A gear motor swings a snow chute through ±95° by a toothed sector; we need the small gear on the motor.

The sector has 82 teeth, module 3, 20° pressure angle, and is 6 mm thick with powder-coated flanks. The motor can stand anywhere from 140 to 165 mm from the chute's axis. It turns at 25 rpm and gives 5 N m, or 9 N m at its limit. The chute should turn at 27°/s or more, with at least 20 N m. The motor's 16 mm shaft ends in a 12 mm square, 5.7 mm long, with an M6 thread in its end face. Teeth overlap by 5.5 mm once both are mounted.

Snow and ice get between the teeth, and there is no grease. The chute is only set now and then. We build 30 machines a year, with one of these each.

I choose 17 teeth, the fewest that a 20° gear can have without undercut. The ratio is 82 / 17 = 4.8. The chute then turns at 31°/s, with 5 × 4.8 = 24 N m before losses. The motor stands at 1.5 × (82 + 17) = 148.5 mm, within its range.

At the motor's limit the tooth carries 9 N m / 25.5 mm = 353 N. The tooth is 4.3 mm thick at its root, and the load can act at its tip, 6.75 mm further out. On 5.5 mm of width that is 6 × 353 × 6.75 / (5.5 × 4.3²) = about 140 MPa at its root. Mild steel yields at 235 MPa, so it is enough.

Slow, occasional use doesn't call for hobbed teeth. The gear is cut by laser from 6 mm plate, teeth and square hole in one go, and zinc plated. Each tooth gap is 0.4 mm wider than half a pitch, which leaves room for the cut's roughness, the sector's paint and some ice.

The hole is 12.2 mm square with 1 mm corners. It slips over the shaft's square and needs no key.

The part in CadQuery (millimetres):

```python
"""Chute pinion."""

import math
import cadquery as cq

GEAR_M = 3
PINION_TEETH = 17
GEAR_T = 6
CHUTE_SQUARE = 12


def polar(r, degrees):
    return r * math.cos(math.radians(degrees)), r * math.sin(math.radians(degrees))


def mirrored(p):
    return p[0], -p[1]


def tooth_gap(teeth):
    """The gap between two involute teeth, about +x, with backlash."""
    pitch_r = GEAR_M * teeth / 2
    base_r, root_r, tip_r = pitch_r * math.cos(math.radians(20)), pitch_r - 1.25 * GEAR_M, pitch_r + GEAR_M + 0.8
    involute = lambda r: math.degrees(math.tan(a := math.acos(min(1, base_r / r))) - a)
    flank = [polar(r, 90 / teeth + math.degrees(0.2 / pitch_r) + involute(r) - involute(pitch_r)) for r in (root_r, pitch_r, tip_r)]
    return (
        cq.Workplane("XY")
        .moveTo(*flank[0])
        .threePointArc(flank[1], flank[2])
        .lineTo(*mirrored(flank[2]))
        .threePointArc(mirrored(flank[1]), mirrored(flank[0]))
        .close()
        .extrude(GEAR_T, both=True)
    )


pinion = cq.Workplane("XY").circle(GEAR_M * (PINION_TEETH / 2 + 1)).extrude(GEAR_T / 2, both=True)

gap = tooth_gap(PINION_TEETH)
for i in range(PINION_TEETH):
    pinion = pinion.cut(gap.rotate((0, 0, 0), (0, 0, 1), i * 360 / PINION_TEETH))

# the square that drives it
square = cq.Workplane("XY").box(CHUTE_SQUARE + 0.2, CHUTE_SQUARE + 0.2, 2 * GEAR_T).edges("|Z").fillet(1)

result = pinion.cut(square)
```
